This is the centre pole of a robot's charging contact, 40,000 a year. It carries 5 V and 1.2 A, and touches a dock's sprung pin several times a day for years.

Zero is the contact's outer face, depth counted inward. The touching face must be 1.5 mm across and lie at zero. Round it is a glass-filled PBT insulator that starts at 0.5 mm and ends at 7.6 mm depth. The outer pole is a ring of 4.6 mm bore. At the back, a 0.8 mm lead is soldered on, so leave something to solder to.

A clumsy docking can put 30 N on the pin's face. It must not sink, turn or work loose, even after soldering.

The pin is a small nail. Its head is 1.9 mm across and 0.5 mm thick, and rests on the insulator's face. On a 1.5 mm head, a 0.2 mm chamfer would leave only 1.1 mm of flat to touch, 0.4 mm too little. The wider head leaves 1.5 mm of flat inside the chamfer and 1.35 mm of room to the ring. The chamfer stays: a headed rim never comes out quite sharp, and a sharp one would scrape the dock's pin. The shank is 1.1 mm, which carries 1.2 A at 1.3 A/mm², even through the knurl.

If the head's underside took the whole 30 N, the pressure would be 30 / 1.88 = 16 MPa, which glass-filled PBT bears. A knurl between 1.4 and 3.9 mm depth helps, as the insulator is moulded round it, and it stops the pin from turning. A smooth shank could turn. The knurl is twelve straight grooves, 0.07 mm deep, over those 2.5 mm.

At 9 mm overall, the pin stands 1.4 mm out of the insulator's back for the lead.

The head takes only 1.4 mm of wire, less than one and a half diameters, so a single blow forms it. Brass C260 heads well and solders easily. Gold plating keeps the touching face clean at 5 V, where tarnish would soon spoil the charge.

The model, in OpenSCAD:

```openscad
// Contact pin, with z along its axis and pointing outward. The touching face, the brief's zero, lies at z = 1.9, so depth is 1.9 - z.

$fn = 96;

CONTACT_PIN_D = 1.9;  // leaves 1.5 of flat inside the chamfer
CONTACT_HEAD = 1.9;
PIN_SHANK = 1.1;
PIN_HEAD = 0.5;
PIN_L = 9;
PIN_KNURL = [-2, 0.5];
KNURL_GROOVES = 12;

module pin_profile() {
    r = PIN_SHANK / 2;
    head = CONTACT_PIN_D / 2;
    neck = CONTACT_HEAD - PIN_HEAD;
    tail = CONTACT_HEAD - PIN_L;
    polygon([
        [0, tail], [r - 0.15, tail], [r, tail + 0.25], [r, neck],
        [head, neck], [head, CONTACT_HEAD - 0.2], [head - 0.2, CONTACT_HEAD], [0, CONTACT_HEAD]
    ]);
}

// the knurl, which the insulator fills
module knurl() {
    translate([0, 0, PIN_KNURL[0]])
        linear_extrude(height = PIN_KNURL[1] - PIN_KNURL[0])
            for (i = [0 : KNURL_GROOVES - 1])
                rotate(i * 360 / KNURL_GROOVES)
                    translate([PIN_SHANK / 2, 0])
                        rotate(45)
                            square(0.1, center = true);
}

difference() {
    rotate_extrude() pin_profile();
    knurl();
}
```
